A shaking shaft runs across a stainless hopper and needs a seat for a two-bolt flange bearing at each end. Measure from the shaft's centre. The hopper's rim is a tube 40 mm high, its top 45 mm below the centre, and the seat is fixed to its outer upright face. The bearing takes M14 bolts 99 mm apart, one above the other, through a 16 mm foot. The shaft's ends are 25 mm thick and stand out past both seats, so the shaft can't be threaded in endways. It is lowered in beside the seats and moved sideways into place, before the bearings go on. The worst bearing carries about 2 kN in any direction. Eighty seats a year are wanted.

The shaft must enter from the side, so the seat is a plate with an open slot. The slot is 30 mm high, for a 25 mm shaft, and ends in a half round behind the centre.

The lower bolt lands in front of the rim tube, where no nut could be fitted. So both holes are tapped M14, and the plate is 15 mm thick to hold 14 mm of bolt.

The plate measures 76 x 150 mm. Its lower end overlaps the rim by 30 mm and is welded there.

The slot leaves a neck 23 mm wide. If the upper bolt takes half the load sideways, 1 kN at 49.5 mm on a section of 15 x 23 mm gives about 37 MPa, low enough for a load that reverses all day.

Stainless 304 matches the hopper for welding. The laser cuts outline and slot, and only the two holes need tapping.

The part in CadQuery (millimetres):

```python
"""Bearing plate."""

import cadquery as cq

UCFL_BOLTS = 99
BEARING_PLATE = 15

slot = (
    cq.Workplane("XZ")
    .center(30, 0)
    .slot2D(90, 30)
    .extrude(BEARING_PLATE / 2, both=True)
)

result = (
    cq.Workplane("XY")
    .box(76, BEARING_PLATE, 150)
    .edges("|Y")
    .fillet(8)
    .faces("<Y")
    .workplane(origin=(0, 0, 0))
    .rarray(1, UCFL_BOLTS, 1, 2)
    .hole(14)
    .cut(slot)
)
```
